A floor-standing tray for building blocks has a slender side frame of 25 mm square aluminium tube with 2 mm walls, and this part has to stop the frame's rear corner from leaning when someone pushes the top with 100 N along the tray's depth. The post stands at the frame's rear edge; the lower rail's middle is 32.5 mm above the ground and the upper rail's 812.5 mm, both run forward from the post for the frame's depth of 275 mm, and all outer faces are flush. One tray goes with each of the 12 machines built a year, and it is used outdoors.

All three tubes are flush outside, so a flat strip can lie across them and be welded to each. I cut it by laser from 1.5 mm 5052 sheet, which welds to the aluminium tubes and stands the weather bare.

It is 780 mm high, from the middle of the lower rail to the middle of the upper one, so it laps each by 12.5 mm and leaves tube beside the edge for the weld. It is 90 mm wide: 25 mm lie on the post and 65 mm reach along the rails.

In its own plane the strip is much stiffer than the post. Its second moment is 1.5 × 90³ / 12 = 91,000 mm⁴, against 16,300 mm⁴ for the tube. If it took the whole 100 N push alone over 780 mm, the stress would be about 39 MPa. A diagonal brace would also work, but needs two mitred ends. The strip has no holes or bends.

CAD program (CadQuery, mm):

```python
"""Tray strip."""

import cadquery as cq

TRAY_H = 825
TRAY_TUBE = 25
TRAY_SHEET = 1.5
TRAY_FLOOR = TRAY_TUBE + 20
TRAY_STRIP = 90


def make_tray_strip():
    """Stiffens the side frame's rear corner from outside. Drawn flat: x runs back to the frame's rear edge, and y runs up from the lower rail's middle, 32.5 above the ground."""
    return cq.Workplane("XY").box(TRAY_STRIP, TRAY_H - TRAY_FLOOR, TRAY_SHEET, centered=False)


result = make_tray_strip()
```
